To make an android seem to breathe, her chest rises 6 mm on two upright 12 mm rods, 56 mm apart, and this part guides them. The datum is the foot of the lifting cylinder, midway between the rods; the cylinder stands on the part and has two M4 threads 10 mm in front of and behind its axis. The part hangs between two upright plates 80 mm apart, whose M4 screws lie 11 mm in front of and behind the rods' plane, 14 and 46 mm below the datum. A circuit board is carried behind, on M3 screws 28 mm to either side, 6 and 54 mm down. When a visitor pushes her shoulders, the rods tilt in their guides with 45 N m. It works all day indoors, without lubrication, and five are made a year.

Tilt without lubrication calls for long guidance and dry bushes. The block is 60 mm high, with 14 mm seats for a PTFE-lined bush at each end of both bores. With 11 mm bushes the centres are 49 mm apart, so each carries 45 N m / 2 / 49 mm = 460 N, or 3.5 MPa on 12 × 11 mm.

I mill it from 6061-T6. Both seats run right through and are cut in one set-up, which keeps the rods parallel.

A window 32 mm wide and 38 mm high saves weight and gives room for the cylinder's screws. They enter through 7.5 mm holes in the lower bridge and bear under the 12 mm upper one.

The block is 32 mm deep. The side threads pass the bush bores with 2.4 mm of metal between, and the holes for the board's threads stop 1.5 mm short of them.

The model, in CadQuery:

```python
"""Guide block. The origin is midway between the rods at the block's foot, 60 mm below the foot of the cylinder; X is her left, Y her back, Z up."""

from itertools import product as pairs

import cadquery as cq

SIDES = {1: "left", -1: "right"}


def four(x, y):
    return list(pairs((x, -x), (y, -y)))


PITCH = {2: 0.4, 2.5: 0.45, 3: 0.5, 4: 0.7, 5: 0.8, 6: 1, 8: 1.25, 10: 1.5}
CLEAR = {2: 2.4, 2.5: 2.9, 3: 3.4, 4: 4.5, 5: 5.5, 6: 6.6, 8: 9, 10: 11}
LEAD = 0.4  # lead-in of the seats


def tapped(at, along, m, depth):
    """A blind thread, with the tap drill running on below it."""
    core, run = (m - PITCH[m]) / 2, depth + 2.5 * PITCH[m]
    profile = [(0, 0), (m / 2, 0), (m / 2, depth), (core, depth), (core, run), (0, run + 0.6 * core)]
    thread = cq.Workplane("XZ").polyline(profile).close().revolve(360, (0, 0, 0), (0, 1, 0))
    return thread.val().moved(cq.Plane(origin=at, normal=along).location)


BREATH_HOLES = ((0, 10), (0, -10))
TABLE_X = 40
GUIDE_X, GUIDE_H, GUIDE_HALF = 28, 60, 16
GUIDE_SCREWS = list(pairs((11, -11), (14, GUIDE_H - 14)))
BOARD_SCREWS = four(GUIDE_X, 24)


def make_guide_block():
    # block with the reamed seats and their lead-ins
    part = (
        cq.Workplane("XY")
        .box(2 * TABLE_X, 2 * GUIDE_HALF, GUIDE_H, centered=(True, True, False))
        .faces(">Z")
        .workplane()
        .pushPoints([(s * GUIDE_X, 0) for s in SIDES])
        .hole(14)
        .edges("%CIRCLE")
        .chamfer(LEAD)
    )

    window = (
        cq.Workplane("XY", origin=(0, 0, 10))
        .box(32, 2 * GUIDE_HALF, GUIDE_H - 12 - 10, centered=(True, True, False))
        .edges("|Y")
        .fillet(7)
    )
    part = part.cut(window)

    for s in SIDES:
        for y, z in GUIDE_SCREWS:
            part = part.cut(tapped((s * TABLE_X, y, z), (-s, 0, 0), 4, 9))

    breath = cq.Workplane("XY").pushPoints(BREATH_HOLES)
    part = part.cut(breath.circle(CLEAR[4] / 2).extrude(GUIDE_H))
    heads = cq.Workplane("XY").pushPoints(BREATH_HOLES)
    part = part.cut(heads.circle(7.5 / 2).extrude(10))  # lets the screw's head pass

    for x, z in BOARD_SCREWS:
        part = part.cut(tapped((x, GUIDE_HALF, GUIDE_H / 2 + z), (0, -1, 0), 3, 5.5))
    return part


result = make_guide_block()
```
